Six round push keys on a drone's remote each work a tactile switch with 0.25 mm of stroke and 1.6 N of force. Taking the top of the switch's plunger as zero, the shell's outer face is at 8.8 mm and has a hole 10.6 mm across. Behind the hole a collar, 12.7 mm across, ends at 5.45 mm. The key goes in from inside, must not fall out, and must not hold the switch down when parts come out a little long. It should be easy to find by thumb. That makes 300,000 a year.

A thumb finds a key that stands proud, so the cap rises 1.3 mm above the shell's face. It is 10.4 mm across at its foot and tapers slightly, which leaves at least 0.1 mm all round in the hole.

A flange 12.4 mm across and 1 mm thick sits behind the collar and keeps the key in. Its top is at 5.2 mm, so the key can float 0.25 mm before it meets the collar. A key that is slightly long rises by that amount and doesn't load the switch.

I mould it in ABS as a hollow cap with a 1.2 mm side wall, because a solid plug this thick would sink on its visible top. A central post, 2.2 mm across at its tip, reaches down to the plunger. A solid one would be 2.4 mm thick where it meets the 1.4 mm top, and would leave a small sink of its own there. So the post is a cross of two ribs, 2.2 mm wide and 0.7 mm thick at the tip, which draft brings to 0.9 mm at the root, under two thirds of the top's thickness. The shape is round but for the cross, and drafted along one axis but for the flange's 1 mm rim, so it needs only a simple two-part cavity.

The part in FreeCAD (millimetres):

```python
"""Key. z is measured from the remote's back; the top of the switch's plunger, the brief's zero, is at z = 25.2."""

import math
import FreeCAD as App
import Part
from FreeCAD import Vector

WALL = 1.2
DRAFT = 1
PIN_DRAFT = 0.6
TACT_HEIGHT = 5
REMOTE_FACE = 34
KEY_D = 10.4
KEY_PROUD = 1.3
KEY_FLANGE_Z = 30.4
POST_RIB = (2.2, 0.7)  # wide and thick, at the tip
REMOTE_BOARD_Z, REMOTE_BOARD_T = 19, 1.2


def slope(angle):
    return math.tan(math.radians(angle))


def rect(x, y, z):
    """A closed rectangle x by y, centred on the z axis."""
    corners = [(-x / 2, -y / 2), (x / 2, -y / 2), (x / 2, y / 2), (-x / 2, y / 2), (-x / 2, -y / 2)]
    return Part.makePolygon([Vector(cx, cy, z) for cx, cy in corners])


def prism(x, y, z0, z1, draft=DRAFT):
    """A rectangle drawn out from z0, where it has its size, to z1, with draft."""
    inset = abs(z1 - z0) * slope(draft)
    return Part.makeLoft([rect(x, y, z0), rect(x - 2 * inset, y - 2 * inset, z1)], True, True)


def rounded(before, corner, after, radius):
    """The start, middle and end of the arc that rounds a corner."""
    a, b = (corner - before).normalize(), (after - corner).normalize()
    half_turn = a.getAngle(b) / 2
    reach = radius * math.tan(half_turn)
    middle = corner + (b - a).normalize() * (radius / math.cos(half_turn) - radius)
    return corner - a * reach, middle, corner + b * reach


def turned(half):
    """A round body from its outline (r, z, radius), which begins and ends off the axis."""
    points = [Vector(c[0], 0, c[1]) for c in half]
    beyond = points[1:] + [Vector(-points[-1].x, 0, points[-1].z)]
    edges = []
    at = Vector(0, 0, points[0].z)
    for k, corner in enumerate(half):
        if len(corner) > 2:
            start, middle, end = rounded(points[k - 1], points[k], beyond[k], corner[2])
            edges.append(Part.LineSegment(at, start).toShape())
            edges.append(Part.Arc(start, middle, end).toShape())
            at = end
        else:
            edges.append(Part.LineSegment(at, points[k]).toShape())
            at = points[k]
    axis_top = Vector(0, 0, points[-1].z)
    edges.append(Part.LineSegment(at, axis_top).toShape())
    edges.append(Part.LineSegment(axis_top, Vector(0, 0, points[0].z)).toShape())
    return Part.Face(Part.Wire(edges)).revolve(Vector(0, 0, 0), Vector(0, 0, 1), 360)


BOARD_TOP = REMOTE_BOARD_Z + REMOTE_BOARD_T
d = KEY_D

foot, top = KEY_FLANGE_Z - 1, REMOTE_FACE + KEY_PROUD
part = turned([(d / 2, foot), (d / 2 - 0.12, top - 0.3, 1), (d / 4, top, 6)])
part = part.fuse(Part.makeCylinder(d / 2 + 1, KEY_FLANGE_Z - foot, Vector(0, 0, foot))).removeSplitter()

depth = top - WALL - 0.2 - foot
part = part.cut(Part.makeCone(d / 2 - WALL, d / 2 - WALL - depth * slope(DRAFT), depth, Vector(0, 0, foot)))

# the post is a cross of two ribs, thin at the root to spare the visible top a sink
ribs = [prism(x, y, BOARD_TOP + TACT_HEIGHT, top - 0.6, -PIN_DRAFT) for x, y in (POST_RIB, POST_RIB[::-1])]
part = part.multiFuse(ribs).removeSplitter()

result = part
Part.show(result)
```
